Each exhaust downpipe takes two oxygen sensors, and each sensor needs a threaded boss on the pipe, so 3,000 are wanted a year. The datum is the point where the boss's axis meets the pipe's skin at right angles. The pipe is 100 mm in outside diameter; at one of the two places it is also bent, so that its skin curves lengthwise at about 170 mm radius. The sensor has an M18 × 1.5 thread and seals on a 120° seat 24 mm across at its mouth. It needs at least 8 mm of full thread, and its tip reaches the gas only if the boss stands no more than 13 mm high. Tightening torque is 45 N m, and the gas inside is at 815 °C and 0.7 bar.

Full thread plus seat sets the height. The 120° countersink from 24 to 18 mm takes 1.7 mm, so 8 mm of thread needs at least 9.7 mm. I make it 11 mm, which gives 9.3 mm of thread and stays under the 13 mm limit.

The boss is turned from stainless steel 304 bar, 27 mm across. That leaves 4.5 mm of metal round the thread and a 1 mm land outside the seat, after a 0.5 mm edge chamfer.

The foot is milled to a 50 mm radius to sit on the pipe without a gap. On the bent part the same foot leaves a gap of up to about 0.5 mm, which the weld fills, so one boss serves both places. A fillet with legs of about 2.5 mm all round carries 45 N m at about 20 MPa.

The thread is tapped after welding, because the heat would distort a finished one.

CAD program (CadQuery, mm):

```python
"""Sensor bung."""

import cadquery as cq

TUBE_D = 100
TUBE_R = TUBE_D / 2
EDGE_BREAK = 0.5
THREAD_D = 18
BUNG_D, BUNG_H, MOUTH_D, MOUTH_ANGLE = 27, 11, 24, 120
SADDLE_H = 2  # the foot is hollowed to the tube's curve

tube = (
    cq.Workplane("YZ")
    .center(0, -TUBE_R)
    .circle(TUBE_R)
    .extrude(BUNG_D, both=True)
)

bung = (
    cq.Workplane("XY")
    .workplane(offset=-SADDLE_H)
    .circle(BUNG_D / 2)
    .extrude(SADDLE_H + BUNG_H)
    .faces(">Z")
    .edges()
    .chamfer(EDGE_BREAK)
    .faces(">Z")
    .workplane(origin=(0, 0, BUNG_H))
    .cskHole(THREAD_D, MOUTH_D, MOUTH_ANGLE)
    .cut(tube)
)

result = bung
```
